A servo motor needs a ring that joins its stator stack to the front bracket and centres one on the other. Measured from the motor axis and seen from the stack, both neighbours have a cross-shaped outline, 60 mm over flats with arms 40 mm wide and R4 inner corners; M3 tie screws pass at (15.5, −26.5) and every 90 degrees from there, 3 mm dowels sit at (−15.5, −26.5) and (15.5, 26.5), and a 3 mm earth pin at (26.5, −15.5). The bracket offers a 56.00 mm seat, 2.8 mm deep, with a 1 mm thick O-ring on its floor, while the winding stands 4.5 mm off the stack inside a plastic rim of 53.2 mm diameter and 5 mm height. Flange sealant closes the joint between ring and stack. The ring passes on 3 Nm and a side force of 144 N acting 42 mm behind the bracket, in oil mist at up to 100 °C, and 10,000 are needed a year.

The ring has to press the sheets evenly and hold a register, so it is steel. Its outline and bore run straight through, which suits pressing and sintering. Spigot and faces are then cut, because they set how true the bracket sits, and the outside is painted against the mist.

The band is 6 mm thick, so it covers the 5 mm rim with 1 mm to spare. The 53.5 mm bore clears that rim by 0.15 mm all round.

The spigot is 55.97 mm in the 56.00 mm seat. It is 2 mm high in a 2.8 mm deep seat, which leaves the O-ring 0.8 mm and squeezes it by 20%. A 0.3 mm chamfer leads it in.

Dowel holes are reamed to 2.98 mm for a press fit. Tie screw holes are 3.4 mm, so the screws clamp and the dowels locate. Between those holes and the bore 2.25 mm of metal remains.

The part in FreeCAD (millimetres):

```python
"""End ring. The smooth band ahead of the stack. It houses the front end turns, presses the sheets evenly, and carries the register that centres the front bracket on the stack. z = 0 is the face against the bracket; the spigot points to -z, and the stack lies toward +z."""

import FreeCAD as App
import Part
from FreeCAD import Vector
from math import cos, hypot, radians, sin

LEAD_IN = 0.3
FRAME = 60
LOBE = 40
RECESS_R = 4
EDGE_R = 1.5
TIE_AT = (15.5, -26.5)  # the first of four tie screws, in a pinwheel
TIE_HOLE_D = 3.4
DOWEL_D = 3
DOWEL_PLAY, DOWEL_PRESS = 0.03, 0.02
EARTH_PIN_HOLE_D = 3
RING_BORE = 53.5
SPIGOT_D = 56
SPIGOT_H = 2
RING_T = 6
HALF = FRAME / 2


def polar(radius, angle):
    return radius * cos(radians(angle)), radius * sin(radians(angle))


def turned(point, angle):
    x, y = point
    c, s = polar(1, angle)
    return x * c - y * s, x * s + y * c


QUARTERS = range(0, 360, 90)
TIES = [turned(TIE_AT, angle) for angle in QUARTERS]
SPARE_HOLES = [(-x, y) for x, y in TIES]
DOWELS, EARTH_PIN_HOLE = SPARE_HOLES[::2], SPARE_HOLES[3]


def body_corners():
    flat, lobe = HALF, LOBE / 2
    quarter = [(flat, lobe), (lobe, lobe), (lobe, flat)]
    return [turned(point, angle) for angle in QUARTERS for point in quarter]


def upright_edges(shape, corners):
    """The edges along z that stand at corners (x, y)."""
    return [
        e for e in shape.Edges
        if e.BoundBox.ZLength > RING_T / 2
        and any(hypot(e.CenterOfMass.x - x, e.CenterOfMass.y - y) < 0.01 for x, y in corners)
    ]


def pins(places, diameter):
    return [Part.makeCylinder(diameter / 2, RING_T, Vector(x, y, 0)) for x, y in places]


corners = body_corners()
points = [Vector(x, y, 0) for x, y in corners]
body = Part.Face(Part.makePolygon(points + points[:1])).extrude(Vector(0, 0, RING_T))
recesses = corners[1::3]
lobe_ends = corners[0::3] + corners[2::3]
body = body.makeFillet(EDGE_R, upright_edges(body, lobe_ends))
body = body.makeFillet(RECESS_R, upright_edges(body, recesses))

spigot = Part.makeCylinder((SPIGOT_D - DOWEL_PLAY) / 2, SPIGOT_H, Vector(0, 0, -SPIGOT_H))
spigot = spigot.makeChamfer(LEAD_IN, [e for e in spigot.Edges if e.BoundBox.ZMax < -SPIGOT_H + 0.01])

ring = body.fuse(spigot).removeSplitter()
ring = ring.cut(Part.makeCylinder(RING_BORE / 2, RING_T + SPIGOT_H, Vector(0, 0, -SPIGOT_H)))
holes = pins(TIES, TIE_HOLE_D)
holes += pins(DOWELS, DOWEL_D - DOWEL_PRESS)
holes += pins([EARTH_PIN_HOLE], EARTH_PIN_HOLE_D)
for hole in holes:
    ring = ring.cut(hole)

result = ring.removeSplitter()
Part.show(result)
```
